- Left sole of a 33 N soccer robot that walks and kicks on artificial turf; 4 a year.
- Datum: floor point under the ankle; x outward, y rearward, mm.
- Ankle fork: flat aluminium base, 2 thick, 28 wide and 52 long, its underside 6 above the floor. Four 3.4 holes at x ±8, y ±14; M3 lock nuts, 4 high, go on top.
- Ankle axes cross 40 above the floor. The parts round them sweep a radius of 27 as the foot rolls.
- The right foot is a mirror image, with its ankle 76 away; the two must not touch when the robot stands.
- Landing on one foot: 66 N, at worst on an edge.
- The weight should be able to move well outward, forward and back before the robot tips.

Tipping sets the outline: 80 x 115 mm, but not centred. The sole reaches 54 mm outward and only 26 inward, which leaves 24 mm between the feet. It runs 53 mm forward and 62 back.

It is printed in ABS, sole down, with no tooling. The plate is 6 mm thick, as the fork's height asks. With 66 N on the outer edge, 40 mm beyond the fork, bending over the fork's 52 mm of length is 2,640 / (52 x 6² / 6) = 8.5 MPa for solid plastic, which is low.

Rails 12 mm high run along both edges and stiffen the sole from heel to toe. The outer one is 20 mm wide at the top, the inner one 10. The inner rail's nearest corner is 32 mm from the ankle's axis, clear of the 27 mm sweep.

The four screws are countersunk from below, so nothing catches in the turf. M3 x 12 passes sole, fork and nut exactly: 6 + 2 + 4.

CAD program (build123d, mm):

```python
"""Left foot."""

from build123d import *

M3_CLEAR = 3.4
SOLE_T = 6
RAIL_H = 12
FOOT_IN, FOOT_OUT, FOOT_TOE, FOOT_HEEL, INNER_RAIL, OUTER_RAIL = 26, 54, 53, 62, 10, 20
FOOT_SCREWS = (16, 28)


def grid(size, at=(0, 0)):
    """The corners of a hole pattern; two holes if one side is 0."""
    return sorted({(at[0] + i * size[0] / 2, at[1] + k * size[1] / 2) for i in (1, -1) for k in (1, -1)})


side = 1

with BuildPart() as sole:
    with BuildSketch():
        with Locations((side * (FOOT_OUT - FOOT_IN) / 2, (FOOT_HEEL - FOOT_TOE) / 2)):
            RectangleRounded(FOOT_IN + FOOT_OUT, FOOT_TOE + FOOT_HEEL, 3)
    extrude(amount=RAIL_H)
    chamfer(sole.edges().group_by(Axis.Z)[0] + sole.edges().group_by(Axis.Z)[-1], 0.5)
    with BuildSketch(Plane.XZ):
        inner, outer = side * (INNER_RAIL - FOOT_IN), side * (FOOT_OUT - OUTER_RAIL)
        Polygon(*[(inner, SOLE_T), (outer - side * 2, SOLE_T), (outer, RAIL_H), (inner, RAIL_H)][::side], align=None)
    extrude(amount=FOOT_HEEL, both=True, mode=Mode.SUBTRACT)
    with Locations(Plane.XY.rotated((180, 0, 0))):
        with Locations(*grid(FOOT_SCREWS)):
            CounterSinkHole(M3_CLEAR / 2, 3.4, SOLE_T, 90)

result = sole.part
```
